- Ends the swing of a robot's turning head and marks its middle position.
- Datum: top face of the head's carrier plate, 3 mm thick, with the head's axis upright. The pin's place is 250 from the axis; the pin hangs under the plate, and an M5 screw comes down through it.
- The plate's underside is the pin's seat.
- Fixed deck: its top is 36 below that seat.
- Two rubber buffers, 20 diameter, stand 25 high on the deck on the same 250 circle. The pin should meet them 65 degrees to each side.
- An inductive sensor, 12 diameter with 4 mm range, looks up from 24 below the seat, at the middle position.
- Load: 4 N m of drive torque, 16 N at the pin, at up to 60 degrees/s.
- 1 a year, dry, under a cover.

Two jobs meet in one piece: a stop for the rubber and a target for the sensor. The sensor decides the material, since it sees steel at its full range and aluminium at much less. So the pin is C45.

It is 12 in diameter, as wide as the sensor's face. At 22 long it passes the sensor with a 2 mm gap, half the range. It also overlaps the buffers by 22 - (36 - 25) = 11 mm, enough to press on their sides and not ride over the top.

The 16 N of the drive hardly load a 12 mm bar, so strength sets nothing here.

Turning from bar takes one short job: face, break both edges by 0.5, and tap M5 10 deep in the upper end. The screw then pulls that flat end against the plate, and the pin stands square.

CAD program (OpenSCAD, mm):

```openscad
// Stop pin, upright as it hangs, on its own axis. z = 0 is its lower end, 25 below the carrier
// plate's top face; its tapped end, at z = 22, meets the plate's underside.

$fn = 96;

STOP_PIN_D = 12;
STOP_PIN_L = 22;
STOP_PIN_THREAD = 10;
THREAD_D = 5;
PITCH = 0.8;
EDGE = 0.5;
eps = 0.01;

module bore(d, depth) {
    translate([0, 0, -depth])
        cylinder(d = d, h = depth + eps);
}

// A blind hole that ends in the drill's point.
module drilled(d, depth) {
    rotate_extrude()
        polygon([
            [0, -depth - 0.3 * d],
            [d / 2, -depth],
            [d / 2, eps],
            [0, eps]
        ]);
}

// A blind thread, and the tap drill's hole three pitches deeper.
module tapped(d, pitch, depth) {
    bore(d, depth);
    drilled(d - pitch, depth + 3 * pitch);
}

// A round piece from z = 0 up, with its outer edges broken.
module pin(d, length, edge) {
    rotate_extrude()
        polygon([
            [0, 0],
            [d / 2 - edge, 0],
            [d / 2, edge],
            [d / 2, length - edge],
            [d / 2 - edge, length],
            [0, length]
        ]);
}

difference() {
    pin(STOP_PIN_D, STOP_PIN_L, EDGE);
    translate([0, 0, STOP_PIN_L])
        tapped(THREAD_D, PITCH, STOP_PIN_THREAD);
}
```
